- Joins a mower's cutter disc to the lower end of its spindle, at 2,880 rpm.
- Datum: lower face of the 30 mm sleeve on the spindle, against which this part is drawn up.
- Spindle: 25 mm, ending 32.5 mm below the datum, with a key 8 × 7 × 28 standing 3 mm out of the shaft. An M10 bolt with a 30 mm washer pulls from below.
- Disc: upper face 29 mm below the datum, 4 mm thick, 40.2 mm bore, four 9 mm holes on a 66 mm circle for M8 bolts from below.
- Torque: 37.5 N m, when the clutch slips after a knife strikes something solid.
- The disc must come off without disturbing the spindle. Wet grass all round.
- Quantity: 300 a year.

The key settles the length. At 37.5 N m it pushes with 3,000 N on 20 × 3 mm of straight flank, or 50 MPa, so 33 mm of hub in C45 is enough. That length also ends 0.5 mm beyond the spindle, so the washer clamps the hub and not the shaft.

A 42 mm boss, 19 mm long, reaches up to the sleeve. Below it an 84 mm flange, 10 mm thick, backs the disc and has four M8 threads, so the bolts come out from below. A 40 mm spigot stands 4 mm proud, as deep as the disc is thick. It centres the disc and takes side loads off the bolts.

All the round faces are turned from a sawn slug, and the keyway is broached. Zinc plating keeps rust off, except on the seats, which are masked. These stay bare, and must be greased at assembly, or they rust fast to spindle and disc.

CAD program (build123d, mm):

```python
"""Cutter hub, drawn upside down: z = 0 is the face against the sleeve, and z runs down toward the disc."""

from build123d import *

BASE = (Align.CENTER, Align.CENTER, Align.MIN)
LEAD_IN = 0.5
SHAFT_BEARING = (25, 52, 15)  # 6205
HUB_BOSS_D, HUB_BOSS_L, HUB_D, HUB_T, HUB_SPIGOT_D, HUB_PCD = 42, 19, 84, 10, 40, 66
CUTTER_HUB_L = 33
KEY = (8, 7)
KEYWAY_TO = 15.8


def round_step(d, z0, z1, mode=Mode.ADD, plane=Plane.XY):
    """A round step or bore between two heights of a plane."""
    add(Solid.make_cylinder(d / 2, z1 - z0, plane.offset(z0)), mode=mode)


def block(x, y, z, mode=Mode.ADD, radius=0, about=Axis.Z):
    """A block between limits, with its edges along one axis rounded."""
    solid = Solid.make_box(x[1] - x[0], y[1] - y[0], z[1] - z[0], Plane((x[0], y[0], z[0])))
    add(solid.fillet(radius, solid.edges().filter_by(about)) if radius else solid, mode=mode)


def rims(part, *circles):
    """The round edges about the z axis with these (diameter, height)."""
    return [e for e in part.edges().filter_by(GeomType.CIRCLE) if any(abs(2 * e.radius - d) < 0.003 and (e.arc_center - Vector(0, 0, z)).length < 0.003 for d, z in circles)]


length = CUTTER_HUB_L

with BuildPart() as hub:
    round_step(HUB_D, HUB_BOSS_L, HUB_BOSS_L + HUB_T)
    round_step(HUB_BOSS_D, 0, HUB_BOSS_L)
    round_step(HUB_SPIGOT_D, HUB_BOSS_L, length)
    round_step(SHAFT_BEARING[0], 0, length, Mode.SUBTRACT)
    chamfer(rims(hub, (HUB_BOSS_D, 0), (HUB_SPIGOT_D, length), (HUB_D, HUB_BOSS_L), (HUB_D, HUB_BOSS_L + HUB_T), (SHAFT_BEARING[0], 0), (SHAFT_BEARING[0], length)), LEAD_IN)
    block((0, KEYWAY_TO), (-KEY[0] / 2, KEY[0] / 2), (0, length), Mode.SUBTRACT)
    with PolarLocations(HUB_PCD / 2, 4, 45):
        Cylinder(4, length, align=BASE, mode=Mode.SUBTRACT)  # tapped M8

result = hub.part
```
